- Protects a robot's drive rod from striking the cast arm behind it. This happens only if an end buffer is crushed in a crash.
- Datum: the middle of a flat seat on the arm, 70 across by 50 along it.
- The rod runs along the arm and covers the seat from 2 to 34 to one side of the middle.
- Two M5 threads, 10 deep, lie 8 and 26 to the other side. Heads and washers of up to Ø15 may stand proud there.
- No load in normal work; a blow from the rod in a crash.
- Oil mist and dust.
- 1,000 a year.

Nothing here needs a moulded shape. A rectangle of 8 mm NBR sheet, cut on a steel-rule die, puts rubber between rod and casting and stands the oil.

It is 70 x 46 with corners of radius 5, so it covers the rod's whole width and doesn't overhang the seat. Both holes lie on the side away from the rod. Screw heads stand higher than the rubber, and under the rod they would be struck first. With a Ø15 washer, the nearer one still ends 2.5 short of the rod's edge.

The holes are 8 and not 5.5, because each takes a steel spacer 7 long. The screw tightens on the spacer, and the wide washer squeezes the rubber by 1, so the pad is held without the screw working loose as rubber settles.

The model, in OpenSCAD:

```openscad
// Stop pad. It shields the rod from the arm, should a buffer of axis 3 be crushed.

$fn = 96;

eps = 0.01;

pad = [70, 46, 8];
pad_corner = 5;
pad_bolts = [[-26, 0], [-8, 0]];
pad_spacer_outside = 8;

difference() {
    linear_extrude(pad[2])
        offset(r = pad_corner)
            square([pad[0] - 2 * pad_corner, pad[1] - 2 * pad_corner], center = true);

    for (p = pad_bolts)
        translate([p[0], p[1], -eps])
            cylinder(d = pad_spacer_outside, h = pad[2] + 2 * eps);
}
```
